One piston opens a spray gun: two air valves first, then the paint needle. Distances run rearward from the cylinder floor.

- Cylinder: 34 mm anodised bore, open end at 13.5 mm, 30 × 2 ring. In the floor, a 10 mm bore with its own seal runs 11.5 mm forward.
- 7 mm air valves, 11 mm either side: 2.9 mm necks, then 5.6 mm heads from 2.7 to 4.2 mm.
- Needle sleeve: 5 mm shaft through the centre, 5 × 1.5 ring, with a collar face at 18.5 mm. Pick it up after 1 mm.
- Stop: a shoulder at 14 mm, 23 mm inside diameter. Stroke 4 mm.
- Return spring: 22 mm outside, 2.5 mm wire, rear seat at 32.5 mm.

Trigger air is 4 to 7 bar; both springs together push back with 193 N at full stroke. It must come out by hand for new seals. 1,500 a year.

Acetal slides well on an anodised bore, is light and turns cleanly from rod. The net area is that of the 34 mm bore less the 10 mm stem and two 7 mm valves, 752 mm², which gives 301 N at 4 bar against 193 N.

The disc is 33.8 mm across and 9 mm long, from 1 to 10 mm behind the floor, so it meets the stop after 4 mm. Its ring groove, 30.5 mm at the root, squeezes the cord 12.5%, low for easy sliding. A 9.9 mm stem guides it in front.

Two T-slots, 3.2 mm wide and 6 mm behind, open to the rim, so the valves hook in from the side without fasteners.

At the back a 16.4 mm boss centres the spring. The end face is at 17.5 mm, 1 mm short of the needle's collar. A groove behind the boss leaves a 15 mm knob standing out of the cylinder, to pull the piston by.

The model, in FreeCAD:

```python
"""Piston. Its origin is on the axis at the disc's front face, 1 mm behind the cylinder floor; x runs rearward.

Names in _X are stations along the gun, on which the cylinder floor is at 72.5.
"""

import FreeCAD as App
import Part
from FreeCAD import Vector

AIR_Y = 11
LIGHT_GLAND, GROOVE = 1.3, 2  # depth and width for a 1.5 cord; sliding rings are greased
BORE = 34
BODY_END_X = 86
STEM_D = 10
STEM_X = 62
PISTON_X, PISTON_BACK_X, PISTON_END_X, RIM_X, RIM_W, RIM_ROOT = 73.5, 82.5, 90, 77.9, 2.65, 30.5
SPRING_BOSS_D, GRIP_W, GRIP_ROOT, GRIP_D = 16.4, 2.5, 11.5, 15  # a grooved knob stands out of the body, to pull the piston by
T_X, T_FLOOR_X, T_NECK, T_HEAD = 75, 76.7, 3.2, 6
SLEEVE_D = 5
SLEEVE_RING_X = 85.5
SIDES = (1, -1)


def local(origin, *points):
    """A profile given in stations, moved to the piece's own origin."""
    return [(x - origin, d) for x, d in points]


def groove(x, width, d, root):
    return (x, d), (x, root), (x + width, root), (x + width, d)


def section(outside, inside):
    """The half section between two profiles."""
    points = [Vector(x, d / 2, 0) for x, d in outside + inside[::-1]]
    return Part.Face(Part.makePolygon(points + points[:1]))


PISTON_OUT = local(PISTON_X, (STEM_X, STEM_D - 1), (STEM_X + 1, STEM_D - 0.1), (PISTON_X, STEM_D - 0.1), (PISTON_X, BORE - 1),
                   (PISTON_X + 0.4, BORE - 0.2), *groove(RIM_X, RIM_W, BORE - 0.2, RIM_ROOT), (PISTON_BACK_X - 0.4, BORE - 0.2),
                   (PISTON_BACK_X, BORE - 1), (PISTON_BACK_X, SPRING_BOSS_D), (BODY_END_X, SPRING_BOSS_D), (BODY_END_X, GRIP_ROOT),
                   (BODY_END_X + GRIP_W, GRIP_ROOT), (BODY_END_X + GRIP_W, GRIP_D), (PISTON_END_X - 0.4, GRIP_D), (PISTON_END_X, GRIP_D - 0.8))
PISTON_IN = local(PISTON_X, (STEM_X, SLEEVE_D + 0.1), *groove(SLEEVE_RING_X, GROOVE, SLEEVE_D + 0.1, SLEEVE_D + 2 * LIGHT_GLAND),
                  (PISTON_END_X, SLEEVE_D + 0.1))
T_END = AIR_Y - 0.2

piston = section(PISTON_OUT, PISTON_IN).revolve(Vector(0, 0, 0), Vector(1, 0, 0), 360)
for x, width in ((PISTON_X, T_NECK), (T_X, T_HEAD)):
    start, r = x - PISTON_X, width / 2
    for s in SIDES:
        inner, outer = s * T_END, s * (T_END + 10)
        end = Part.Arc(Vector(start, inner, r), Vector(start, inner - s * r, 0), Vector(start, inner, -r)).toShape()
        sides = Part.makePolygon([Vector(start, inner, -r), Vector(start, outer, -r), Vector(start, outer, r), Vector(start, inner, r)])
        slot = Part.Face(Part.Wire([end] + sides.Edges)).extrude(Vector(T_FLOOR_X - x, 0, 0))
        piston = piston.cut(slot)

result = piston.removeSplitter()
Part.show(result)
```
